The cutting height of a robotic mower is set by an upright stainless screw, M8 x 1.25. Your nut climbs on it and carries the cutter, which only rests on top and can lift off. Datum: the screw's axis at the nut's top face.

- A loose ring with an 8.5 mm bore slides on the screw and stands on the top face.
- An upright steel rod, 8 mm across, stands 24 mm to one side. It is there to keep the nut from turning.
- At the lowest setting the nut's foot must land on a bush flange 12.5 mm below the top face, as the end stop.

The cutter weighs 10 N, but a jammed lift can load the nut with 250 N and twist it with 0.3 N m. Travel is 30 mm at 2.5 mm/s, a few times a day, inside a dry housing, and nobody will grease it. The maker's moulds can't form threads. Quantity: 20,000 a year.

Acetal slides on stainless steel without grease, so the nut is moulded in it. Its bore comes plain from the mould and is tapped afterwards in a jig.

The body is 12.5 mm long, as the end stop asks, and a little over 13 mm across. That gives ten turns of thread. After a 6.8 mm tap drill each turn bears on 14 mm², so 250 N presses with 1.8 MPa.

An eye 9.5 mm high runs on the rod. At 24 mm from the screw, 0.3 N m becomes only 12.5 N, and 2.3 mm of wall round the rod is enough. The eye's bore is 8.4 to 8.6 mm, which leaves play on purpose: the screw guides the nut, and a tight eye would bind if rod and screw weren't quite parallel.

A rib 2.8 mm thick and 8.5 mm high joins the two. Everything draws along the screw's axis, so the mould needs no slide.

The model, in build123d:

```python
"""Lift nut. Its top, on which the loose ring rests, is z = 0; the eye runs on the guide rod. cored: the bore's width at its foot as moulded; 0 draws it tapped, as a plain 8 mm hole."""

import math
from build123d import *

DRAFT = 1
BOSS = 9


def lean(height, degrees=DRAFT):
    return abs(height) * math.tan(math.radians(degrees))


def rect(x0, x1, y0, y1, radius=0):
    return [(x0, y0, radius), (x1, y0, radius), (x1, y1, radius), (x0, y1, radius)]


def outline(corners, z=0, grow=0):
    """A closed line through corners (x, y, radius), listed anticlockwise, grown outward."""
    points, stops, edges = [Vector(c[0], c[1], z) for c in corners], [], []
    for k, (corner, p) in enumerate(zip(corners, points)):
        a, b = (p - points[k - 1]).normalized(), (points[(k + 1) % len(points)] - p).normalized()
        turn, out = math.atan2(a.cross(b).Z, a.dot(b)), Vector((a + b).Y, -(a + b).X).normalized()
        p += out * (grow / math.cos(turn / 2))
        radius = max(corner[2] + (grow if turn > 0 else -grow), 0.3) if corner[2:] and corner[2] else 0
        reach, crown = radius * math.tan(abs(turn) / 2), radius / math.cos(turn / 2) - radius
        stops.append((p - a * reach, p - out * math.copysign(crown, turn), p + b * reach))
    for stop, after in zip(stops, stops[1:] + stops[:1]):
        if stop[0] != stop[2]:
            edges.append(Edge.make_three_point_arc(*stop))
        edges.append(Edge.make_line(stop[2], after[0]))
    return Wire(edges)


def lofted(*wires):
    return Solid.make_loft(wires, ruled=True)


def prism(corners, root, tip, grow=0, draft=DRAFT):
    """An outline drawn from the height root to the height tip, narrowing by the draft."""
    return lofted(outline(corners, root, grow), outline(corners, tip, grow - lean(tip - root, draft)))


def turned(profile, x=0, y=0):
    """A profile (radius, z) revolved about the upright at x, y."""
    return Solid.revolve(Face(Wire.make_polygon([(x + r, y, z) for r, z in profile])), 360, Axis((x, y, 0), (0, 0, 1)))


def rod(x, y, z0, z1, d):
    return Solid.make_cylinder(d / 2, abs(z1 - z0), Plane((x, y, min(z0, z1))))


def boss(x, y, root, tip, d=BOSS, draft=DRAFT):
    """A drafted round, d across at its tip."""
    return turned([(0, root), (d / 2 + lean(tip - root, draft), root), (d / 2, tip), (0, tip)], x, y)


def cut(*shapes):
    add(list(shapes), mode=Mode.SUBTRACT)


NUT_ARM = 24
GUIDE_D = 8
LIFT_THREAD = 8
NUT_LENGTH = 12.5
NUT_EYE = 9.5
cored = 0

with BuildPart() as nut:
    add([boss(0, 0, 0, -NUT_LENGTH, 13.2, 0.7), boss(0, -NUT_ARM, 0, -NUT_EYE, 13, 0.6), prism(rect(-1.4, 1.4, -NUT_ARM + 5, -5), 0, -8.5, 0, 0.6)])
    cut(boss(0, 0, 0, -NUT_LENGTH, cored) if cored else rod(0, 0, -NUT_LENGTH, 0, LIFT_THREAD), boss(0, -NUT_ARM, 0, -NUT_LENGTH, GUIDE_D + 0.3, 0.7))

result = nut.part
```
